- In a hand bolt cutter, two levers cross at a centre pin. Each turns a handle's pull into a harder push on a jaw's tail. This is the one that enters the other's fork.
- Datum: centre pin, x towards the jaws, y towards this lever's side, tool shut.
- Centre pin: 7.95 mm. The other lever's fork has an 8.4 mm slot and eyes of 9.5 mm radius.
- Jaw tail: 8 mm thick, eye radius 8 mm, pin 7.95 mm at (13, 22). This pin suits a 17 mm stack.
- Handle head: 9 mm thick, painted, pin 7.95 mm at (-76, 12.5), for a 20 mm stack.
- The handles' own joint, a boss 20 mm across and 13 mm thick, stands at (-21, 0). It moves back as the tool opens.
- Loads: 10.7 kN at the jaw, 3.1 kN at the handle, 13.8 kN at the centre.
- Swing 36°. Wet, muddy, greased. 30,000 a year.

Three pins, two forks and one tongue are wanted in a single strong piece. I forge it in 42CrMo4, slit it with an 80 mm disc cutter, harden it and zinc plate it.

The head is 17 mm thick and the arm 20 mm, to suit the pins. The jaw slot is 8.4 mm wide and its floor lies 9.7 mm from the pin, clear of the 8 mm eye. The arm slot is 10 mm, which leaves 0.5 mm a side for a painted forging.

At the centre, both faces are milled back to an 8 mm tongue. The relief has a radius of 10.5 mm, 1 mm more than the other lever's eyes.

The 13 mm boss cannot enter a 10 mm slot, so the arm arches over it. At the arch two 5 mm cheeks, about 14 mm deep, carry 3.1 kN at 52 mm: 3,100 × 52/(10 × 14²/6) ≈ 490 MPa, which suits this steel quenched and tempered.

CAD program (CadQuery, mm):

```python
"""Tongue lever."""

from math import acos, atan2, cos, hypot, radians, sin, tan
import cadquery as cq

B = (-54, 22)
C = (-67, 0)
D = (-143, 12.5)
LINK_HOLE = 8
DRAFT, STEP_DRAFT, EDGE_R = 5, 25, 1
JAW_T = 8
LEVER_T, ARM_T = 17, 20
LEVER_B, LEVER_D = (B[0] - C[0], B[1]), (D[0] - C[0], D[1])
LEVER = [(0, 0, 9.5), (16, 6.5, -7.5), (*LEVER_B, 8), (-39, -11, 45), (-71.5, 12, 12), (*LEVER_D, 8),
         (-33, -7.5, -25), (-25, 2.5, -15)]
LEVER_STEP = [(-14.5, 16.5, -3), (-17, 7, 3), (-12, -12, 3), (25, -12, 3), (25, 38, 3), (-13.5, 38, 3)]
TONGUE_R, TONGUE_Y, TONGUE_CHAMFER = 10.5, 7, 0.8
DISC_D, SHORT_SLOT, LONG_SLOT = 80, JAW_T + 0.4, 10
TAIL_SLIT = [(27, 68), (57, -6)]
ARM_SLIT = [(-125, -20), (-51.5, 0)]


def tangents(circles, offset=0):
    """The straight runs (start, end) of the belt from each circle to the next."""
    runs = []
    for (x0, y0, r0), (x1, y1, r1) in zip(circles, circles[1:] + circles[:1]):
        way = (x1 - x0, y1 - y0)
        out = atan2(way[1], way[0]) - acos((r0 - r1) / hypot(*way))
        runs.append(((x0 + (r0 + offset) * cos(out), y0 + (r0 + offset) * sin(out)),
                     (x1 + (r1 + offset) * cos(out), y1 + (r1 + offset) * sin(out))))
    return runs


def belt(circles, offset=0, z=0):
    """The closed outline of the belt, at height z."""
    runs = tangents(circles, offset)
    outline = cq.Workplane("XY", origin=(0, 0, z)).moveTo(*runs[0][0])
    for (_, end), (onward, _) in zip(runs, runs[1:] + runs[:1]):
        outline = outline.lineTo(*end).tangentArcPoint(onward, relative=False)
    return outline.close()


def drafted(outline, thickness):
    """What one die forms of a plate."""
    return belt(outline).extrude(thickness / 2, taper=DRAFT).faces(">Z").edges().fillet(EDGE_R)


def forged_plate(outline, thickness, web, panels):
    """A plate with draft, sunk to the web's thickness in its panels."""
    floor = web / 2 - EDGE_R - 0.2
    plate = drafted(outline, thickness)
    for panel in panels:
        foot = belt(panel, -(thickness / 2 - floor) * tan(radians(STEP_DRAFT)), floor)
        top = belt(panel, 0.2 * tan(radians(STEP_DRAFT)), thickness / 2 + 0.2)
        plate = plate.cut(cq.Workplane(obj=cq.Solid.makeLoft([foot.val(), top.val()], True)))
    return plate.union(drafted(outline, web)).mirror("XY", union=True)


def lever_forging():
    return forged_plate(LEVER, ARM_T, LEVER_T, [LEVER_STEP])


def slit_lever(short_slit):
    lever = lever_forging()
    for ends, width in ((short_slit, SHORT_SLOT), (ARM_SLIT, LONG_SLOT)):
        lever = lever.cut(belt([(*end, DISC_D / 2) for end in ends]).extrude(width / 2, both=True))
    holes = (
        cq.Workplane("XY")
        .pushPoints([(0, 0), LEVER_B, LEVER_D])
        .circle(LINK_HOLE / 2)
        .extrude(ARM_T, both=True)
    )
    return lever.cut(holes)


relief = (
    cq.Workplane("XY", origin=(0, 0, JAW_T / 2))
    .circle(TONGUE_R)
    .extrude(LEVER_T / 2)
    .union(
        cq.Workplane("XY", origin=(0, TONGUE_Y - TONGUE_R, JAW_T / 2))
        .rect(3 * TONGUE_R, 2 * TONGUE_R)
        .extrude(LEVER_T / 2)
    )
    .union(
        cq.Workplane(
            obj=cq.Solid.makeCone(TONGUE_R, TONGUE_R + 1, 1, cq.Vector(0, 0, LEVER_T / 2 - TONGUE_CHAMFER))
        )
    )
    .mirror("XY", union=True)
)
lever = slit_lever(TAIL_SLIT).cut(relief)

result = lever
```
